- Stands a guide rod upright on a robot's base plate; a sprung wheel carrier slides on the rod.
- Datum: floor of the seat in the base, on the rod's axis.
- Seat: 36 in diameter and 2 deep, in a 5 mm plate, with a 9 mm hole below.
- Rod: 16 g6, 188 long, with an M8 thread in its end. Its top must lie at 196. An M8 × 30 screw comes from below.
- A rubber stop washer, 32 outside and 4 thick, is glued on top. The carrier's bushing comes down to 36 at rest and needs 10 of travel.
- Side load: about 140 N at the foot, when the wheel brakes over a bump that uses up the travel.
- Indoor use; 800 a year.

A 16 mm rod end screwed straight onto thin plate would stand on a small, uncertain face. The foot gives it a 36 mm base and a deep socket.

The heights follow from the neighbours. The rod must end 8 mm above the seat, so the floor is 8 thick. The bushing's travel ends at 26, and the washer takes 4 of that, so the foot is 22 high. The socket is then 14 deep.

It is turned from aluminium bar, so outside and socket run true to each other. The outside is 35.97 for the 36 seat, and the bore 16.03 for the rod. Of the 2 mm seat, 1.5 mm bears above the foot's chamfer, so the side load presses with 140/(36 × 1.5) = 2.6 MPa.

A 9 mm hole passes the M8 screw, which draws rod, foot and plate together with 19 mm in the rod. Chamfers of 0.5 lead foot and rod into place.

CAD program (build123d, mm):

```python
"""Rod foot."""

from build123d import *

rod_d = 16
foot_d = 36
foot_h = 22
foot_floor = 8
CLEAR = {3: 3.4, 4: 4.5, 5: 5.5, 6: 6.6, 8: 9}
UP = (Align.CENTER, Align.CENTER, Align.MIN)


def drill(d, spots, depth=None):
    with Locations(*spots):
        Hole(d / 2, depth)


foot_bore = rod_d + 0.03
foot_pilot = foot_d - 0.03

with BuildPart() as foot:
    Cylinder(foot_pilot / 2, foot_h, align=UP)
    drill(foot_bore, [(0, 0, foot_h)], foot_h - foot_floor)
    chamfer([e for e in foot.edges().filter_by(GeomType.CIRCLE) if e.arc_center.Z != foot_floor], 0.5)
    drill(CLEAR[8], [(0, 0)])

result = foot.part
```
